- Floor of a survey quadcopter's two-plate frame; the plates stand 40 mm apart. 200 a year.
- Datum: body centre, x sideways, y aft, in mm.
- M3 screws: arm clamps (±91.0, ±168.6), (±112.7, ±138.6), (±46.5, ±136.2), (±68.2, ±106.3); frames (±62.7, ±92), (±28, ±92); circuit board (±49, ±36); camera mounts (±24, -118), (±24, -182); radio (±20, -68); receiver (±20, -205); lead clamp (±12, -118), with 2.9 mm tapping screws instead; latch post (0, 238.9).
- M4 screws: legs (±62.7, ±19), (±92.7, ±19); payload posts (±62.7, ±30).
- Two 1 mm lanyards pass at (24, -143) and (-24, -157).
- Leads pass down at (±21, -107), (±2, -150) and (±3, 150).
- Load: each arm bends the frame with 31 N m at its clamps.
- Room: x ±130, y -235 to 245.
- Outdoors, some damp.

The two plates work as the flanges of a beam. With their middles 41.5 mm apart, 31 N m from an arm puts about 31 / 0.0415 = 750 N into each plate.

I take 7075-T6 sheet, 1.52 mm thick, laser-cut and anodised. It is a flat outline with holes and windows, so one cut makes the part. Carbon laminate would be lighter but dearer.

Metal stays where the load runs: struts from clamp to clamp and on to the legs. The window inside each pair of clamps is 28 mm wide and leaves 9.5 mm on either side at the least. That is 2 x 9.5 x 1.52 = 29 mm², or about 26 MPa.

Further windows lighten the plate and let the leads through at y -107, -150 and 150. Holes are 3.4 mm for M3 and tapping screws, 4.5 mm for M4 and 2 mm for the lanyards. The plate ends at y -211 and 243. Window corners are rounded by 3 to 4 mm.

The model, in CadQuery:

```python
"""Lower plate."""

import math
import cadquery as cq

ROTOR_X, ROTOR_Y, ARM_ANGLE = 419, 384, 36
CORNERS = [(1, -1), (-1, -1), (-1, 1), (1, 1)]  # front left, front right, rear right, rear left
M3_CLEAR = 3.4
M4_CLEAR = 4.5
PLATE = 1.52
PLATE_Z = 20
THICK_PLATE = 6.35
PLATE_FACE = PLATE_Z + PLATE
CLAMP_AT, CLAMP_HALF, CLAMP_BOLT = (-392, -447), 22.5, 18.5
CROSS_Y = 92
CROSS_NODES = (-55, -28, 0, 28, 55)
BOARD_SCREWS = [(i * 49, j * 36) for i, j in CORNERS]
PAYLOAD_PITCH = 60
LEAD_CLAMP_Y = -118
LEAD_CLAMP_SCREWS = [(-12, 0), (12, 0)]
LATCH_BACK = 235.5
LATCH_PLAY = 0.2
RADIO_Y = -68
RECEIVER_Y = -205
UNIT_SCREWS = [(-20, 0), (20, 0)]
GIMBAL_Y = -150
GIMBAL_DAMPERS = [(i * 24, j * 32) for i, j in CORNERS]
LANYARDS = [(24, 19), (-24, -19)]
LANYARD_OFFSET = 12
SKID_X, SKID_Z, LEG_LEAN = 228, -413, 21
LEG_LENGTH = (-PLATE_FACE - SKID_Z) / math.cos(math.radians(LEG_LEAN))
LEG_X = SKID_X - LEG_LENGTH * math.sin(math.radians(LEG_LEAN))
LEG_SCREWS = [(i * 15, j * 19) for i, j in CORNERS]
SPAR_X = LEG_X - LEG_SCREWS[0][0]
POSTS = [(i * SPAR_X, j * PAYLOAD_PITCH / 2) for i, j in CORNERS]
COS, SIN = math.cos(math.radians(ARM_ANGLE)), math.sin(math.radians(ARM_ANGLE))
ARMS = [
    cq.Location((i * ROTOR_X, j * ROTOR_Y, 0), (0, 0, 1), math.degrees(math.atan2(j * SIN, i * COS)))
    for i, j in CORNERS
]


def mirrored(half):
    """The points of a half outline, followed by their mirror images across its first coordinate's zero."""
    return [*half, *[(-p[0], *p[1:]) for p in half[::-1]]]


def box(u0, u1, v0, v1, r=0):
    return [(u0, v0, r), (u1, v0, r), (u1, v1, r), (u0, v1, r)]


def prism(points):
    """A polygon of the plate's thickness; a third number rounds that corner."""
    body = cq.Workplane("XY").polyline([p[:2] for p in points]).close().extrude(PLATE)
    for x, y, r in points:
        body = body.edges(cq.selectors.NearestToPointSelector((x, y, PLATE / 2))).fillet(r)
    return body


def on(place, x, y):
    return (place * cq.Location((x, y, 0))).toTuple()[0][:2]


CLAMP_FEET = [on(arm, x, y) for arm in ARMS for x in CLAMP_AT for y in (-CLAMP_BOLT, CLAMP_BOLT)]
LEG_BOLTS = [(side * (LEG_X + x), y) for side in (1, -1) for x, y in LEG_SCREWS]
TOOTH_FACE = LATCH_BACK + LATCH_PLAY
LATCH_POST_AT = (0, TOOTH_FACE + THICK_PLATE / 2)
SIDE_ENDS = [(i * SPAR_X, j * CROSS_Y) for i, j in CORNERS]
LOWER_SCREWS = [*CLAMP_FEET, *SIDE_ENDS, *[(x, side * CROSS_Y) for side in (1, -1) for x in CROSS_NODES[1::2]]]
LANYARD_HOLE, LANYARD_TOPS = 2, [(x, y - math.copysign(LANYARD_OFFSET, y)) for x, y in LANYARDS]


def shifted(points, y):
    return [(u, v + y) for u, v in points]


def rounded(points, r=4):
    return [(x, y, r) for x, y in points]


# Outline
nose, tail = [(26, -211, 4)], [(48, 150, 4), (6, 243, 3)]
outer, inner, half = CLAMP_AT[0] + 5, CLAMP_AT[1] + 5, CLAMP_HALF + 1
quarter = rounded(
    [on(ARMS[3], x, y) for x, y in ((outer, half), (outer, -half), (inner, -half))] + [(74, 84), (98, 24)], 3
)
plate = prism(mirrored([*nose, *[(x, -y, r) for x, y, r in quarter], *quarter[::-1], *tail]))

# Windows
middle = mirrored(rounded([(42, -62), (42, -26), (54, -26), (54, 26), (42, 26), (42, 80)]))
corners = [
    rounded([(side * x, y) for x, y in ((32, -196), (70, -172), (44, -150), (32, -150))], 3) for side in (1, -1)
]
windows = [
    middle,
    box(-17, 17, -196, -126, 4),
    box(-40, 40, -112, -100, 4),
    mirrored(rounded([(46, 104), (37, 146), (5, 220)])),
    *corners,
    *[[(*on(arm, x, y), r) for x, y, r in box(CLAMP_AT[1] + 7, CLAMP_AT[0] - 7, -14, 14, 4)] for arm in ARMS],
    *[box(side * 69, side * 87, -12, 12, 4) for side in (1, -1)],
]
for window in windows:
    plate = plate.cut(prism(window))

# Holes
holes = [
    LATCH_POST_AT,
    *LOWER_SCREWS,
    *BOARD_SCREWS,
    *shifted(GIMBAL_DAMPERS, GIMBAL_Y),
    *shifted(UNIT_SCREWS, RADIO_Y),
    *shifted(UNIT_SCREWS, RECEIVER_Y),
    *shifted(LEAD_CLAMP_SCREWS, LEAD_CLAMP_Y),
]
for centres, d in (
    (holes, M3_CLEAR),
    (LEG_BOLTS + POSTS, M4_CLEAR),
    (shifted(LANYARD_TOPS, GIMBAL_Y), LANYARD_HOLE),
):
    plate = plate.cut(cq.Workplane("XY").pushPoints(centres).circle(d / 2).extrude(PLATE))

result = plate
```
